Needed: the rear half of a small toy gearbox, which also keeps sand from the gears. Datum: midpoint between the jaw pivots, on the joint plane; x right, y up, z forward, in mm.

- Axles of 2 mm at (-1.9, 6), (3.4, 14.5) and (11.4, 8.5) end at z -5.7. The gears' rear faces are at z -1.2, 7.9 and 1.3.
- On the third axle, a pinion must reach out of the box to a toothed sector that swings about (29.5, 0), 16.5 in radius, z 1.5 to 6.5. Behind the sector a link moves, z -6 to 1. Both run in sand. The pinion carries a 10.3 collar at z 6.7 to 8.2.
- The motor's axis is at x -10.9, y 13 to 38; its can is 20.1 x 15.1. A worm on its shaft, 7 across, y 1 to 11, drives the gear on the first axle. Two solder tags, 9 apart at y 35.5, point back.
- Tooth load on the pinion: 24 N.
- The toy's rear shell holds this half at the first and third axles, in round sockets 4.2 wide that open at z -5.1.
- Closed by two 2.2 mm screws from behind, at (-18.8, 9.3) and (3.8, 27.1), where spigots on the front half, 3.6 across, stand 0.9 back past the joint. 50,000 a year.

The sector needs open space exactly where the gearbox would like to close. So this half reaches forward past the joint: a 1.2 mm wall goes round the sector's bay, and a 1.1 mm shield covers it from z 6.8, 0.3 mm in front of the sector. The pinion passes through a round hole that leaves about 0.15 mm round its collar, which keeps out most grit.

Behind the pinion, a 1.4 mm bracket ties the end of its axle to the case, since the 24 N acts there. The post on this bracket ends in a 4.1 mm pip, which sits in the shell's socket and keeps the axle from tilting the bracket. Bosses at the other two axles come within 0.15 mm of their gears.

It is moulded in ABS, with 1.1 mm walls and all forms drawn along z. The main chamber is only 4 mm deep behind the joint. The cradle closes round the motor with 0.1 mm of play, and a window 3 mm high lets both tags through for soldering after assembly. Two lugs with 2.4 mm holes take the screws.

The part in build123d (millimetres):

```python
"""Rear gear case.

The solid has the brief's origin but is turned over: its z points back and its x is reversed; y is up.
The places listed below are as seen from the front.
"""

from functools import cache
from math import cos, radians, sin, tan
from build123d import *

FRONT, REAR = 1, -1
DRAFT = 1
LEAN = tan(radians(DRAFT))
CORE_LEAN = tan(radians(0.6))
ON_BASE = (Align.CENTER, Align.CENTER, Align.MIN)


def polar(origin, radius, angle):
    return origin[0] + radius * cos(radians(angle)), origin[1] + radius * sin(radians(angle))


PIVOT_X = 29.5
FINE, COARSE = 0.5, 0.8
PINION_TEETH = 10
WHEEL_TEETH = 30
WORM_WHEEL_TEETH = 24
SECTOR_TEETH = 40
OUTPUT_ANGLE, CLUTCH_ANGLE, WHEEL_ANGLE = 155, 143, 238
OUTPUT_AXLE = polar((PIVOT_X, 0), COARSE * (PINION_TEETH + SECTOR_TEETH) / 2, OUTPUT_ANGLE)
CLUTCH_AXLE = polar(OUTPUT_AXLE, FINE * (PINION_TEETH + WHEEL_TEETH) / 2, CLUTCH_ANGLE)
WHEEL_AXLE = polar(CLUTCH_AXLE, FINE * (PINION_TEETH + WHEEL_TEETH) / 2, WHEEL_ANGLE)
AXLES = [WHEEL_AXLE, CLUTCH_AXLE, OUTPUT_AXLE]
WORM_R = 3
GEAR_FRONT, END_PLAY = 17.6, 0.15
WORM_WHEEL_WIDTH = 2.4
COMPOUND_FRONT = 11.3
COMPOUND_WIDTH = 3.1
SEAL_D, SEAL, SEAL_GAP, OUTPUT_WIDTH = 10.3, 1.5, 0.1, 5.4  # a collar between wheel and pinion stops the hole in the case
OUTPUT_BACK = COMPOUND_FRONT - COMPOUND_WIDTH - SEAL - OUTPUT_WIDTH
CLUTCH_WEB = 1.3
SLIP_LENGTH = 3.9
SLIP_FLANGE = 0.7
CLUTCH_PINION_WIDTH = 3.8
SLIP_FRONT = GEAR_FRONT - CLUTCH_WEB
CLUTCH_BACK = SLIP_FRONT - SLIP_LENGTH - SLIP_FLANGE - CLUTCH_PINION_WIDTH
MOTOR_D = 20.1
MOTOR_FLATS = 15.1
MOTOR_LENGTH = 25
NOSE_D = 6.15
TAIL_D = 10
TAIL = 2.3
MOTOR_X = WHEEL_AXLE[0] - FINE * WORM_WHEEL_TEETH / 2 - WORM_R
MOTOR_FACE = 13
TAG_X = 4.5
TAG_UP = 22.5
TAG_WIDTH = 2
CASE_WALL, MOTOR_PLAY, MOTOR_END_PLAY = 1.1, 0.1, 0.15
POD_HALF = MOTOR_FLATS / 2 + MOTOR_PLAY
CASE_DEPTH = {FRONT: 17.8, REAR: 4}
CHAMBER = [((-5.8, -1.1), 2), ((19.9, -1.1), 8.4), ((19.9, 12.8), 8.4), ((6.3, 23), 8.4), ((-5.8, 23), 8.4)]
WORM_BOX = [((-15, -1.1), 2), ((0, -1.1), 0), ((0, 11.5), 0), ((-15, 11.5), 0.8)]
BAY_R, BAY_REACH, BAY_WALL = 5.1, 20, 1.2  # sector and link swing in a bay outside the case
SHIELD_BACK = 6.8
SHIELD_FRONT = SHIELD_BACK + CASE_WALL
BRACKET = 1.4  # behind the output pinion, for the end of its axle
TAG_WINDOW, TAG_WINDOW_FROM = 3, 5
PIP_D = 4.1
PIP_HEIGHT = 2
AXLE_SEAT = 2
AXLE_SEAT_D = 2.02
AXLE_BOSS_D = {FRONT: (3.9, 3.9, 3.9), REAR: (4.2, 4.5, 3.9)}
CASE_SCREWS = [(-18.8, 9.3), (3.8, 27.1)]
CASE_LUGS = [[((-21.6, 6.6), 2.7), ((-15.4, 6.6), 0), ((-15.4, 12.4), 0), ((-21.6, 12.4), 0)], [((-0.4, 22), 0), ((6.6, 22), 0), ((6.6, 29.9), 2.7), ((-0.4, 29.9), 0)]]
CASE_LUG_DEPTH = {FRONT: 6.2, REAR: 2}
SPIGOT_D, SPIGOT = 3.6, 0.9
CLEARANCE_D = 2.4
FIT = 0.1


def on_side(side, points):
    return [(side * x, y) for x, y in points]


def outline(corners):
    """A face from (corner, radius) pairs."""
    with BuildSketch() as sketch:
        Polygon(*[corner for corner, _ in corners], align=None)
        for corner, radius in corners:
            if radius:
                fillet(sketch.vertices().sort_by_distance((*corner, 0))[0], radius)
    face = sketch.face()
    return face if face.normal_at().Z > 0 else -face


def rectangle(low, high, radius=0.0):
    (x0, x1), (y0, y1) = sorted((low[0], high[0])), sorted((low[1], high[1]))
    return outline([(corner, radius) for corner in [(x0, y0), (x1, y0), (x1, y1), (x0, y1)]])


def grown(face, amount):
    wire = face.outer_wire().offset_2d(amount, kind=Kind.INTERSECTION)
    result = Face(wire)
    return result if result.normal_at().Z > 0 else -result


def drafted(face, top, base=0.0, edge=0.0):
    """A prism that has the given face at z = top, its edge rounded, and widens by the draft down to z = base."""
    with BuildPart() as prism:
        extrude(Pos(0, 0, base) * grown(face, (top - base) * LEAN), amount=top - base, taper=DRAFT)
        if edge:
            fillet(prism.faces().sort_by(Axis.Z)[-1].edges(), edge)
    return prism.part


def tapered(face, height):
    """A prism that has the given face on the seam and narrows by the draft."""
    with BuildPart() as prism:
        extrude(face, amount=height, taper=DRAFT)
    return prism.part


def post(at, d, tip, root, lean=LEAN):
    """A round boss or core pin along z: d across at z = tip, wider by its draft at z = root."""
    wide = d / 2 + abs(root - tip) * lean
    with BuildPart() as cone:
        with Locations((*at, min(tip, root))):
            Cone(*((d / 2, wide) if tip < root else (wide, d / 2)), abs(root - tip), align=ON_BASE)
    return cone.part


def bore(at, d, start, end):
    with BuildPart() as rod:
        with Locations((*at, min(start, end))):
            Cylinder(d / 2, abs(end - start), align=ON_BASE)
    return rod.part


def lead_in(at, d, mouth, way, size=0.3):
    """The chamfer at the mouth of a hole that runs from z = mouth the given way."""
    return post(at, d, mouth + way * size, mouth, lean=1)


def turned(profile, axis=Axis.Z, plane=Plane.XZ):
    """A body of revolution from (radius, height) points."""
    with BuildPart() as body:
        with BuildSketch(plane):
            Polygon(*profile, align=None)
        revolve(axis=axis)
    return body.part


TURNED_OVER = Rot(0, 180, 0)


def chambers(side, wall=0):
    """The room for the spur gears and the shallow one for the worm; with walls, their outside."""
    rooms = [(CHAMBER, CASE_DEPTH[side]), (WORM_BOX, CASE_DEPTH[REAR])]
    return [tapered(grown(outline([((side * x, y), r) for (x, y), r in corners]), wall), depth + wall) for corners, depth in rooms]


def pod(side, wall=0):
    """The cradle, which follows the motor's can: its hollow, or with walls its outside. The end walls take the worm's thrust."""
    end = MOTOR_END_PLAY + wall
    with BuildPart() as body:
        add(drafted(rectangle((side * MOTOR_X - MOTOR_D, MOTOR_FACE - end), (side * MOTOR_X + MOTOR_D, MOTOR_FACE + MOTOR_LENGTH + end)), POD_HALF + wall))
        with Locations(Location((side * MOTOR_X, MOTOR_FACE + MOTOR_LENGTH / 2, 0), (90, 0, 0))):
            Cylinder(MOTOR_D / 2 + MOTOR_PLAY + wall, 2 * MOTOR_LENGTH, mode=Mode.INTERSECT)
    return body.part


def bay(wall, top):
    """The corner that the case leaves free for sector and link, round the output pinion; as seen from the front."""
    (x, y), r = OUTPUT_AXLE, BAY_R + wall
    corners = [((x - r, y - BAY_REACH), 0), ((x + BAY_REACH, y - BAY_REACH), 0), ((x + BAY_REACH, y + r), 0), ((x - r, y + r), r)]
    return drafted(outline(corners), top, -POD_HALF)


def pinion_well():
    """The hole in the shield, through which the output pinion reaches the bay; as seen from the front."""
    return post(OUTPUT_AXLE, SEAL_D + 2 * SEAL_GAP, OUTPUT_BACK - END_PLAY, SHIELD_FRONT + 1, CORE_LEAN)


@cache
def case_skin(side):
    """The rear half reaches forward past the seam: a wall round the bay, and a shield over it, shut the gears in."""
    depth = CASE_DEPTH[side] + CASE_WALL
    pip = turned([(0, 0), (PIP_D / 2, 0), (PIP_D / 2, PIP_HEIGHT - 0.3), (PIP_D / 2 - 0.3, PIP_HEIGHT), (0, PIP_HEIGHT)])
    with BuildPart() as skin:
        add([*chambers(side, CASE_WALL), pod(side, CASE_WALL)])
        add([drafted(outline([((side * x, y), r) for (x, y), r in corners]), CASE_LUG_DEPTH[side]) for corners in CASE_LUGS])
        if side == REAR:
            (x, y), seat = OUTPUT_AXLE, OUTPUT_BACK - END_PLAY
            with BuildPart(mode=Mode.PRIVATE) as shield:
                add(chambers(FRONT, CASE_WALL)[0])
                add(bay(BAY_WALL, SHIELD_FRONT), mode=Mode.INTERSECT)
            with BuildPart(mode=Mode.PRIVATE) as bracket:
                extrude(Pos(0, 0, seat) * rectangle((x - SEAL_D, y), (x, y + SEAL_D)), amount=-BRACKET)
                add(bore(OUTPUT_AXLE, 2 * BAY_R + BAY_WALL, -depth, seat), mode=Mode.INTERSECT)
                add(post(OUTPUT_AXLE, PIP_D, -depth, seat, CORE_LEAN))
            add(TURNED_OVER * shield.part)
            add(TURNED_OVER * bay(0, SHIELD_BACK), mode=Mode.SUBTRACT)
            add(TURNED_OVER * bracket.part)
            add(TURNED_OVER * pinion_well(), mode=Mode.SUBTRACT)
        with Locations(*[(x, y, depth) for x, y in on_side(side, AXLES)]):
            add(pip)
    return skin.part


def case_half(side, boss_tips):
    depth = CASE_DEPTH[side]
    with BuildPart() as half:
        add(case_skin(side))
        with BuildPart(mode=Mode.SUBTRACT):
            add([*chambers(side), pod(side)])
            if side == FRONT:
                add(bay(BAY_WALL + FIT / 2, SHIELD_FRONT))
            else:
                add(TURNED_OVER * bay(BAY_WALL, SHIELD_FRONT), mode=Mode.SUBTRACT)
        for d, y in ((NOSE_D, MOTOR_FACE), (TAIL_D, MOTOR_FACE + MOTOR_LENGTH)):
            with Locations(Location((side * MOTOR_X, y, 0), (90, 0, 0))):
                Cylinder((d + FIT) / 2, 2 * TAIL + 1, mode=Mode.SUBTRACT)
        for at, d, tip in zip(on_side(side, AXLES), AXLE_BOSS_D[side], boss_tips):
            add(post(at, d, tip, depth + 0.1, CORE_LEAN))
            add([post(at, AXLE_SEAT_D, depth + AXLE_SEAT, tip, CORE_LEAN), lead_in(at, AXLE_SEAT_D, tip, 1, 0.25)], mode=Mode.SUBTRACT)
    return half.part


@cache
def make_rear_case():
    with BuildPart() as case:
        add(case_half(REAR, (WORM_WHEEL_WIDTH / 2 + END_PLAY, END_PLAY - CLUTCH_BACK, END_PLAY - OUTPUT_BACK)))
        for at in on_side(REAR, CASE_SCREWS):
            add([bore(at, CLEARANCE_D, 0, CASE_LUG_DEPTH[REAR]), post(at, SPIGOT_D + FIT, SPIGOT + FIT, 0, lean=0.1)], mode=Mode.SUBTRACT)
        half, y = TAG_X + TAG_WIDTH * 3 / 4, MOTOR_FACE + TAG_UP
        window = rectangle((-MOTOR_X - half, y - TAG_WINDOW / 2), (-MOTOR_X + half, y + TAG_WINDOW / 2), 0.5)
        extrude(Pos(0, 0, TAG_WINDOW_FROM) * window, amount=POD_HALF, mode=Mode.SUBTRACT)
    return case.part


result = make_rear_case()
```
